- This is the end of a gearbox's output shaft that faces away from the wheel. It turns with a 2 mm steel spindle.
- z runs from the gearbox's middle plane, away from the wheel.
- Spindle: enters from z = 0 and must bottom at z = 12.
- Bearing: plain 5.6 mm bore in the case, z = 7.3 to 9.3, its inner face taking end thrust.
- Outer end: standard hobby shaft, 5.4 mm with 3.7 mm across flats, ending at z = 18.5.
- A free gear's back lies at z = 1.2 and needs a thrust face 0.1 mm from it.
- A crown gear of 9 mm radius turns on an axis 11.25 mm away; its disc ends at z = 4.
- Radial load reaches 14.4 N when the car is shoved sideways. Pushing on a wheel sends about 150 N along the spindle, with the stub's end backed.
- Make 4,000 a year, for greased indoor running.

The crown gear's rim comes within 2.25 mm of this shaft's axis, so a full 5.4 mm shaft cannot pass it. I carry the thrust face past the rim on a neck of 3.8 mm, which leaves 0.35 mm. The neck is 3 mm long and ends at z = 1.3. Its bore is 2.3 mm or more, so it stands clear of the spindle.

The full diameter begins at z = 4.3, behind the crown gear. A collar of 7.4 mm, 1.2 mm thick, bears on the case's inner face.

PA6 slides well in the bearing, and moulding gives neck, collar and flats together. The mould parts at the collar.

The spindle presses into 1.94 mm and stops on a floor 1.2 mm thick. The outer end also has a 1.4 mm core hole. It is narrower than the spindle, so the floor cannot shear out round the spindle; the push squeezes the nylon instead. Inside its 0.2 mm chamfer the spindle's end is 1.6 mm across, and at 150 N it bears with 150 / (π × 0.8²) = 75 MPa. Dry nylon yields at about 80 MPa and stands that for the moment of fitting. Damp nylon yields at about 45 MPa, which is 90 N here. The bore's grip must then take the other 60 N, or 60 / (π × 2 × 7.7) = 1.2 MPa of friction, which the 0.06 mm press gives.

The part in CadQuery (millimetres):

```python
"""Inner stub."""

from math import radians, tan
import cadquery as cq

LEAD_IN = 0.3
SPINDLE_L = 24
SPINDLE_END = SPINDLE_L / 2
PRESS_BORE = 1.94
GEAR_HUB_D = 3.8
SECOND_Z = -1.2
OUTPUT_Z, OUTPUT_W = 5, 2.2
END_PLAY = 0.1
STUB_NECK_L, STUB_NECK_BORE = 3, 2.3  # carries the second gear past the crown gear's rim
STUB_D, STUB_FLATS, STUB_END, FLAT_START = 5.4, 3.7, 18.5, 10.5
STUB_CORE_D = 1.4
STUB_CORE_L = 5.3
PIN_SLOPE = tan(radians(0.6))  # draft of stubs and core pins
COLLAR_D, COLLAR_T = 7.4, 1.2
JOURNAL_Z = OUTPUT_Z + OUTPUT_W + END_PLAY


def stub(less=0):
    """One end of the output shaft, along +z, so much under size: a journal, then two flats, all with draft."""
    at = lambda across, z: ((across - less) / 2 - (z - FLAT_START) * PIN_SLOPE, z)
    start, tip = JOURNAL_Z - END_PLAY, STUB_END - LEAD_IN
    end = (
        cq.Workplane("XZ")
        .polyline([(0, start), at(STUB_D, start), at(STUB_D, tip), at(STUB_D - 2 * LEAD_IN, STUB_END), (0, STUB_END)])
        .close()
        .revolve(360, (0, 0, 0), (0, 1, 0))
    )
    flat = (
        cq.Workplane("YZ")
        .polyline([at(STUB_FLATS, FLAT_START), (STUB_D, FLAT_START), (STUB_D, STUB_END + 1), at(STUB_FLATS, STUB_END + 1)])
        .close()
        .extrude(STUB_D, both=True)
    )
    return end.cut(flat).cut(flat.mirror("XZ"))


shoulder = END_PLAY - SECOND_Z + STUB_NECK_L
journal = cq.Workplane("XY", origin=(0, 0, shoulder)).circle(STUB_D / 2).extrude(JOURNAL_Z - END_PLAY - shoulder)
collar = cq.Workplane("XY", origin=(0, 0, JOURNAL_Z - END_PLAY)).circle(COLLAR_D / 2).extrude(-COLLAR_T)

# The neck stands clear of the spindle, and its end takes the second gear's thrust
neck = cq.Workplane("XY", origin=(0, 0, shoulder)).circle(GEAR_HUB_D / 2).extrude(-STUB_NECK_L)
neck_bore = cq.Solid.makeCone(
    STUB_NECK_BORE / 2 + STUB_NECK_L * PIN_SLOPE,
    STUB_NECK_BORE / 2,
    STUB_NECK_L,
    pnt=cq.Vector(0, 0, shoulder - STUB_NECK_L),
)

press_bore = cq.Workplane("XY").circle(PRESS_BORE / 2).extrude(SPINDLE_END)
core = cq.Workplane("XY", origin=(0, 0, STUB_END)).circle(STUB_CORE_D / 2).extrude(-STUB_CORE_L)

result = (
    stub()
    .union(journal)
    .union(collar)
    .union(neck)
    .cut(cq.Workplane(obj=neck_bore))
    .cut(press_bore)
    .cut(core)
)
```
